- Job: receives the four M8 screws that clamp a drive motor's bracket to a robot's floor, so that a fitter can slacken the motor and clamp it again from below with nobody holding nuts inside.
- Datum: top of the bracket's foot, on the motor shaft's line; x along the chain, y outward from the motor's face.
- Foot: 170 mm long in x, centred, and 6 mm thick. Its bend ends at y = 15 and its edge is at y = 54.
- Screws: at x = ±24 and ±72, y = 38. They stand 8 mm above the foot.
- The foot slides ±3 mm in x on its slots; the screws stay put.
- A chain runs about 19 mm above the foot.
- Load: the chain pulls 2,190 N along x, 93 mm above the foot's underside when its upper strand is the taut one. Only friction (0.15) holds the foot.
- Inside a closed hull, with some damp.
- 200 a year.

Friction sets the clamp force: 2,190 N / 0.15 / 4 = 3.7 kN a screw, plus about 0.8 kN from the rocking moment on the end screw. Mild steel 8 mm thick gives each M8 one full diameter of thread for that, and the screws end flush with its top. Aluminium threads would wear sooner under repeated resetting.

One bar for all four screws can't turn, so it needs no spanner. It is 164 mm long: the foot's 170 less 3 mm at each end, so the bar never overhangs when the motor is slid to either limit. At 20 mm wide, centred on the screws, it stays 13 mm clear of the bend and well under the chain.

It is sawn from 20 × 8 flat bar, tapped straight through and zinc plated against damp. No face needs milling.

CAD program (build123d, mm):

```python
"""Motor nut bar."""

import math
from build123d import *

TYRE_R = 122
BAND_T = 6
CLEAT_H = 13
AXLE_Z = TYRE_R + BAND_T + CLEAT_H
MOTOR_BRACKET_L = 170
MOTOR_FOOT_Y = 38
MOTOR_SLIDE = 3
MOTOR_BED_T = 6
NUT_BAR_T = 8
FLOOR_Z = 70
BELLY_T = 4
FLOOR_TOP = FLOOR_Z + BELLY_T
PITCH = {2: 0.4, 2.5: 0.45, 3: 0.5, 4: 0.7, 5: 0.8, 6: 1, 8: 1.25, 10: 1.5, 12: 1.75, 16: 2}  # ISO 261
X = Vector(1, 0, 0)
Y = Vector(0, 1, 0)
Z = Vector(0, 0, 1)


def grid(xs, ys, zs):
    return [(x, y, z) for x in xs for y in ys for z in zs]


def both(half, middle=0):
    return (middle - half, middle + half)


def at_z(spots, z):
    return [(p[0], p[1], z) for p in spots]


MOTOR_FOOT_Z = FLOOR_TOP + MOTOR_BED_T - AXLE_Z
MOTOR_FOOT_SCREWS = grid(both(24) + both(72), [MOTOR_FOOT_Y], [MOTOR_FOOT_Z])


def outline(corners):
    """A closed sketch through corners (x, y) or (x, y, radius)."""
    spots, marks = [Vector(*c[:2]) for c in corners], []
    for k, corner in enumerate(corners):
        here = spots[k]
        back, ahead = (spots[k - 1] - here).normalized(), (spots[(k + 1) % len(spots)] - here).normalized()
        if len(corner) > 2 and corner[2]:
            half = math.acos(back.dot(ahead)) / 2
            reach, rise = corner[2] / math.tan(half), corner[2] / math.sin(half) - corner[2]
            marks.append([here + back * reach, here + (back + ahead).normalized() * rise, here + ahead * reach])
        else:
            marks.append([here])
    edges = []
    for before, mark in zip(marks[-1:] + marks, marks):
        if (mark[0] - before[-1]).length > 1e-6:
            edges.append(Edge.make_line(before[-1], mark[0]))
        if len(mark) == 3:
            edges.append(Edge.make_three_point_arc(*mark))
    return Face(Wire(edges))


def rect(across, along, r=0):
    return outline([(across[0], along[0], r), (across[1], along[0], r), (across[1], along[1], r), (across[0], along[1], r)])


def pad(sketch, axis, start, end, mode=Mode.ADD):
    """Extrudes a sketch along x (drawn in y, z), y (drawn in x, z) or z (drawn in x, y)."""
    plane, way = {"x": (Plane.YZ, X), "y": (Plane.XZ, Y), "z": (Plane.XY, Z)}[axis]
    extrude(sketch.moved(Pos(way * start) * plane.location), end - start, dir=way, mode=mode)


def holes(spots, way, d, depth, kind="drill", pitch=None, mouth=None):
    """Holes that enter at spots. Kinds: drill, ream, tap, blind tap (its core runs two pitches deeper); mouth: across a 90 degree countersink."""
    steps = [(mouth / 2, 0), (d / 2, (mouth - d) / 2)] if mouth else [(d / 2, 0)]
    steps.append((d / 2, depth))
    if kind == "blind tap":
        steps += [((d - pitch) / 2, depth), ((d - pitch) / 2, depth + 2 * pitch)]
    cutter = Solid.revolve(outline([(0, 0), *steps, (0, steps[-1][1])]).moved(Plane.XZ.location), 360, Axis.Z)
    add([cutter.moved(Plane(spot, z_dir=way).location) for spot in spots], mode=Mode.SUBTRACT)


def tapped(spots, way, m, depth, pitch=None):
    holes(spots, way, m, depth, "tap", pitch or PITCH[m])


with BuildPart() as bar:
    pad(rect(both(MOTOR_BRACKET_L / 2 - MOTOR_SLIDE), both(10, MOTOR_FOOT_Y)), "z", 0, NUT_BAR_T)
    tapped(at_z(MOTOR_FOOT_SCREWS, 0), Z, 8, NUT_BAR_T)

result = bar.part
```
